Five of these tie the upright posts of a cabinet's frame together across its width, at several heights. The posts are 25 mm square stainless tubes with 439 mm clear between them, and the rail's outer face must lie flush with theirs, because cover flanges lie against it. On four of the rails the covers are held by M5 screws at mid-height, 140 mm to each side of the rail's middle. On one rail an electrical box also bears against the outer face, 127 mm to each side of the middle; allow 300 N in all, from its door seal. The fifth rail, the lowest, holds no cover: it is welded to the frame's floor plate, and leads the front posts' load to the base's bolts, 47 mm in from the posts' middles. The cabinet weighs up to 80 kg. The frame is wiped with disinfectant. With 120 cabinets a year, that makes 600 rails.

The same 25 mm square tube as the posts gives a flush face without any setting, and square-cut ends that weld straight on. It is 304 with a 1.5 mm wall, sawn to 439 mm.

The box's 300 N acts as 150 N at each point, 92.5 mm from the nearer post. The moment is 13.9 N m, which on a section modulus of about 970 mm³ gives 14 MPa. The rail bows by little over 0.1 mm, so the seal keeps its squeeze.

The lowest rail is loaded harder. Even with the whole cabinet's 785 N on one post, 47 mm outside its bolt, the moment is 36.9 N m and the stress 38 MPa, against a yield of about 210 MPa for 304.

A 1.5 mm wall holds too little M5 thread, so the screws run in rivet nuts. Their 7 mm holes go through the outer wall only and are countersunk to 8 mm, so the heads lie flush under the flanges. Until the nuts are set, the holes also vent the tube during welding. The lowest rail takes no nuts, but all five are drilled alike, so there is one part to stock.

CAD program (CadQuery, mm):

```python
"""Cross rail."""

import cadquery as cq

SHELL_SCREW_X = 140
TUBE, TUBE_WALL, TUBE_R = 25, 1.5, 3
POST_X = 232

RIVET_NUT_D = 7
RIVET_NUT_HEAD = 8


def square_tube(length, h=TUBE):
    bore = (
        cq.Workplane("XY")
        .box(length, TUBE - 2 * TUBE_WALL, h - 2 * TUBE_WALL)
        .edges("|X")
        .fillet(TUBE_R - TUBE_WALL)
    )
    return cq.Workplane("XY").box(length, TUBE, h).edges("|X").fillet(TUBE_R).cut(bore)


rail = (
    square_tube(2 * POST_X - TUBE)
    .copyWorkplane(cq.Workplane("XZ", origin=(0, -TUBE / 2, 0)))
    .pushPoints([(-SHELL_SCREW_X, 0), (SHELL_SCREW_X, 0)])
    .cskHole(RIVET_NUT_D, RIVET_NUT_HEAD, 90, depth=TUBE / 2)
)

result = rail
```
